This is the back skin of a drone's right elevon, the flap that steers it. It is bonded over a foam core and meets the belly skin at the mid-plane. Vents join the core's cells 20 mm above their floors, which lie 10 mm ahead of the trailing edge on a solid rim. Positions count outward from the aircraft's centreline and aft from the hinge line. The elevon runs from 105 to 609 mm outward at the hinge, and its inner end is raked 9.3° toward the pod. Its trailing edge lies 177 mm aft near the root, 165 mm at 305, 116 mm at 490 and 29 mm at the tip. Half its thickness at the hinge falls from 8.4 to 5.4 mm. It swings 35° each way against a wing edge bevelled by 19°. Hinges 22 mm wide and 6 mm thick sit at 141, 292, 439 and 554 mm. A 2 mm lever, the horn, stands out through this skin at 227 mm, from 10 to 35 mm aft, and leans forward to its eye over the hinge line. The hinge moment in cruise is about 0.2 N m. Rain and trapped air must get out. 300 a year.

Mass behind the hinge invites flutter and draws the aircraft's balance aft, so the skin is only 0.4 mm ABS; the core keeps it flat. Over 0.073 m² it weighs about 31 g.

It is vacuum-formed over a plug. The faces are flat and close toward the trailing edge by 1.7° each. The front edge is bevelled by 19°, which with the wing's bevel leaves 38° for the 35° swing. That bevel, a leaning trailing edge and 4° on the ends also let the sheet come off the plug. The trailing edge stays blunt and rounded, because thin sheet would tear at a sharp one.

The router trims it and cuts four notches, 24.4 mm wide, for the hinges. A 3 mm slot for the lever is open at the front, so the skin slides on over it. A 2.5 mm hole near the root's trailing corner, the lowest place when the aircraft stands, vents the inside but drains only the cell at the root. In the other cells, rain that leaks in stays up to 20 mm deep below the vents, as weight behind the hinge. The core's vents must come down to the floors, which fall toward the root, so that all cells drain to this hole.

The part in CadQuery (millimetres):

```python
"""Right elevon back. x runs outward from the aircraft's centreline, y from the mid-plane toward the back, z forward; the hinge line lies at z = 227."""

import math
import cadquery as cq

SEAM = 0.08
DRAFT = 4
HALF_AT_HINGE = [(90, 8.5), (640, 5.2)]
HINGE_Z = 227
SLIT = 1.5
BEVEL = 19
HINGE_X = (141, 292, 439, 554)
NOTCH_W, NOTCH_DEPTH, NOTCH_R = 24.4, 3.6, 1.5
TRAILING_EDGE = [(60, 49), (130, 50), (210, 54), (305, 62), (390, 77), (440, 91), (490, 111), (535, 134), (570, 157), (595, 180), (616, 207)]
ELEVON_STATIONS = [66, 120, 175, 230, 285, 340, 390, 435, 475, 510, 540, 565, 586, 602, 614]
ELEVON_ROOT, ELEVON_RAKE, ELEVON_TIP = 105, 9.3, 609
ELEVON_DRAIN = (100, 61)
ELEVON_SKIN, WEDGE, EDGE_R = 0.4, 1.7, [(60, 2.1), (420, 2.1), (616, 3.2)]  # a blunt trailing edge
SERVO_X = 222
ROD_X = SERVO_X + 5
HORN_BACK = -36
DRAIN_D = 2.5


def sin(angle):
    return math.sin(math.radians(angle))


def cos(angle):
    return math.cos(math.radians(angle))


def tan(angle):
    return math.tan(math.radians(angle))


def steps(start, end, count):
    return [start + (end - start) * k / count for k in range(count + 1)]


def fair(table, s):
    """The value at s on a fair curve through a table's rows, which never overshoots them."""
    at, value = [row[0] for row in table], [row[1] for row in table]
    rates = [(v - u) / (b - a) for a, b, u, v in zip(at, at[1:], value, value[1:])]
    slopes = [rates[0], *(2 * p * q / (p + q) if p * q > 0 else 0 for p, q in zip(rates, rates[1:])), rates[-1]]
    k = min(max(sum(a <= s for a in at) - 1, 0), len(rates) - 1)
    step = at[k + 1] - at[k]
    t = (s - at[k]) / step
    return (1 + 2 * t) * (1 - t) ** 2 * value[k] + t * (1 - t) ** 2 * step * slopes[k] + t * t * (3 - 2 * t) * value[k + 1] + t * t * (t - 1) * step * slopes[k + 1]


def across(table, s, wall):
    """What a wall measures in a section, where the table's curve runs at a slant."""
    return wall * math.hypot(1, (fair(table, s + 0.01) - fair(table, s)) / 0.01)


def section(runs, below, place):
    """A wire from runs of points (across + height j) that begin and end with a straight line.
    It is the half above the parting, carried on to a depth below it."""
    def reach(p, q):
        return p + (q - p) * (p.imag + below) / (p.imag - q.imag)

    def edge(run, *ways):
        if len(run) == 2:
            return cq.Edge.makeLine(*map(place, run))
        ends = [place(way / abs(way) * abs(q - p)) - place(0j) for way, (p, q) in zip(ways, (run[:2], run[-2:]))]
        return cq.Edge.makeSpline([place(p) for p in run], tangents=ends, parameters=list(range(len(run))), scale=False)

    meetings = [b[1] - b[0] if len(b) == 2 else a[-1] - a[-2] for a, b in zip(runs, runs[1:])]
    runs = [[reach(runs[0][1], runs[0][0]), runs[0][1]], *runs[1:-1], [runs[-1][0], reach(*runs[-1])]]
    half = [row for row in zip(runs, [1, *meetings], [*meetings, 1]) if abs(row[0][0] - row[0][-1]) > 1e-3]
    return cq.Wire.assembleEdges([*(edge(*row) for row in half), edge([runs[-1][-1], runs[0][0]])])


def rounded(outline, radius):
    """The runs of an open outline whose corners are rounded."""
    runs, start = [], outline[0]
    for a, b, c in zip(outline, outline[1:], outline[2:]):
        way, bend = (b - a) / abs(b - a), (c - b) / (b - a)
        turn = math.atan2(bend.imag, bend.real)
        first = b - way * radius * math.tan(turn / 2)
        arc = [first + way * radius * complex(math.sin(t), 1 - math.cos(t)) for t in steps(0, turn, 6)]
        runs += [[start, first], arc]
        start = arc[-1]
    return [*runs, [start, outline[-1]]]


def elevon_section(x, wall, below):
    """Drawn out along z where the trailing edge runs at a slant, so that this edge stays round."""
    slant = across(TRAILING_EDGE, x, 1)
    front, rear = HINGE_Z - SLIT - wall / cos(BEVEL), fair(TRAILING_EDGE, x) + slant * wall
    thick = elevon_height(x, front, wall) / (1 + tan(WEDGE) * tan(BEVEL))
    thin = elevon_height(x, rear, wall) / (1 - tan(WEDGE) * slant * tan(3 * DRAFT))
    outline = [complex((front - rear) / slant, 0), complex((front - rear - thick * tan(BEVEL)) / slant, thick), complex(thin * tan(3 * DRAFT), thin), 0j]
    return section(rounded(outline, fair(EDGE_R, x) - wall), below, lambda p: cq.Vector(x, p.imag, rear + slant * p.real))


def elevon_height(x, z, wall):
    """Half the thickness of the elevon, a wedge with flat faces, less a wall."""
    return fair(HALF_AT_HINGE, x) - (HINGE_Z - z) * tan(WEDGE) - wall


def elevon(wall, below):
    """The back half of the right elevon, a wall inside its skin."""
    root = cq.Plane(origin=(ELEVON_ROOT + wall, 0, HINGE_Z), normal=(cos(ELEVON_RAKE), -tan(DRAFT), -sin(ELEVON_RAKE)))
    tip = cq.Plane(origin=(ELEVON_TIP - wall, 0, 0), normal=(-1, -tan(DRAFT), 0))
    body = cq.Workplane(obj=cq.Solid.makeLoft([elevon_section(x, wall, below) for x in ELEVON_STATIONS]))
    for end in (root, tip):
        body = body.intersect(cq.Workplane(end).rect(2000, 2000).extrude(1000))
    return body


def plan(y=0):
    """A workplane with x and z as its axes; it extrudes toward the belly."""
    return cq.Workplane("XZ", origin=(0, y, 0))


HORN_SLOT = (ROD_X, HINGE_Z, 3 - 2 * HORN_BACK, 3)  # open to the front, so that the skin goes on over the horn

notches = (
    plan(20)
    .pushPoints([(x, HINGE_Z) for x in HINGE_X])
    .rect(NOTCH_W, 2 * NOTCH_DEPTH)
    .extrude(20)
    .edges("|Y")
    .fillet(NOTCH_R)
)
horn_slot = plan(20).moveTo(*HORN_SLOT[:2]).slot2D(*HORN_SLOT[2:], 90).extrude(20)  # for the horn
drain = plan(20).moveTo(*ELEVON_DRAIN).circle(DRAIN_D / 2).extrude(20)  # vents and drains the elevon at the floor of its lowest cell

result = (
    elevon(0, 1)
    .cut(elevon(ELEVON_SKIN, 4))
    .intersect(plan(SEAM).rect(2000, 2000).extrude(-100))
    .cut(notches)
    .cut(horn_slot)
    .cut(drain)
)
```
